- Three per robot, 900 a year.
- It gives a lift shaft's bearing block a true seat on a welded frame, whose 8 mm base plate is not flat enough.
- Block's sole: 84 x 20 mm, with M8 screws at ±33.5 mm and 6 mm dowels at ±14 mm on its long middle line. The screws reach 12 mm below the sole.
- The block presses down with 5.4 kN and pushes lengthwise with 4.2 kN, 49 mm above the seat.
- An upright web stands 21.5 mm from the middle line.
- A link's eye of 19 mm radius comes down 63 mm along from the middle, with its centre 23 mm above the base plate.
- On the side away from the web, a crank swings with its outer face 12.5 mm from the middle line. With the lift down, its sloping lower edge is 7.5 mm above the base plate at 46 mm along from the middle.
- Dry indoor air.

Facing the whole base plate would thin it and take long, so only this small island is machined. It is S355 like the frame, laser-cut from 6 mm plate, welded all round, then faced to 4 mm and drilled together with the frame's other seats.

It measures 92 x 28 mm, 4 mm more than the sole on every side, so the block never hangs over the weld. That leaves 7.5 mm to the web for the cutter. It ends 46 mm from the middle, where the link's eye is still 11 mm above it. The crank comes closer: it reaches 1.5 mm over the pad's long edge, and clears the pad's end by 3.5 mm.

Pad and base plate together give the M8 screws 12 mm of thread, 1.5 diameters. The lengthwise push makes 4.2 x 49 = 206 N m, or about 3.1 kN on a screw at 67 mm pitch, which an M8 bears easily. The dowel holes are reamed slightly small, so the dowels stay in the frame when a block is changed.

CAD program (build123d, mm):

```python
"""Block pad."""

from functools import cache
from build123d import *

SIDES = (1, -1)  # right and left; front and rear
PAD_T = 4
PAD_RIM = 4
BLOCK_T = 20
BLOCK_SCREW = 33.5
BLOCK_EAR = 8.5
BLOCK_DOWEL = 14
DOWEL_D = 6
DOWEL_GRIP = 0.02
UP = (Align.CENTER, Align.CENTER, Align.MIN)


def boss(d, z0, z1, points=((0, 0),), mode=Mode.ADD):
    with Locations(*[(x, y, z0) for x, y in points]):
        Cylinder(d / 2, z1 - z0, align=UP, mode=mode)


def holes(d, z0, z1, points=((0, 0),)):
    boss(d, z0, z1, points, Mode.SUBTRACT)


def windows(openings, r):
    with BuildSketch() as cut:
        for x, y, w, h in openings:
            with Locations((x, y)):
                RectangleRounded(w, h, r)
    return cut.sketch


BLOCK_SCREWS, BLOCK_DOWELS = (-BLOCK_SCREW, BLOCK_SCREW), (-BLOCK_DOWEL, BLOCK_DOWEL)
BLOCK_SOLE = (0, 0, BLOCK_T, BLOCK_SCREWS, BLOCK_DOWELS)


def fixings(soles):
    """Their screws, and their dowels."""
    return [[(x, y + along) for x, y, _, *rows in soles for along in rows[k]] for k in (0, 1)]


def pad_outline(soles):
    """Reaches PAD_RIM past the soles that stand on it."""
    xs = [x + s * (t / 2 + PAD_RIM) for x, _, t, *_ in soles for s in SIDES]
    ys = [y + s * (BLOCK_EAR + PAD_RIM) for points in fixings(soles) for _, y in points for s in SIDES]
    return windows([((min(xs) + max(xs)) / 2, (min(ys) + max(ys)) / 2, max(xs) - min(xs), max(ys) - min(ys))], PAD_RIM)


def pad(soles):
    with BuildPart() as piece:
        extrude(pad_outline(soles), PAD_T)
        for d, points in zip((8, DOWEL_D - DOWEL_GRIP), fixings(soles)):
            holes(d, 0, PAD_T, points)
    return piece.part


@cache
def make_block_pad():
    return pad([BLOCK_SOLE])


result = make_block_pad()
```
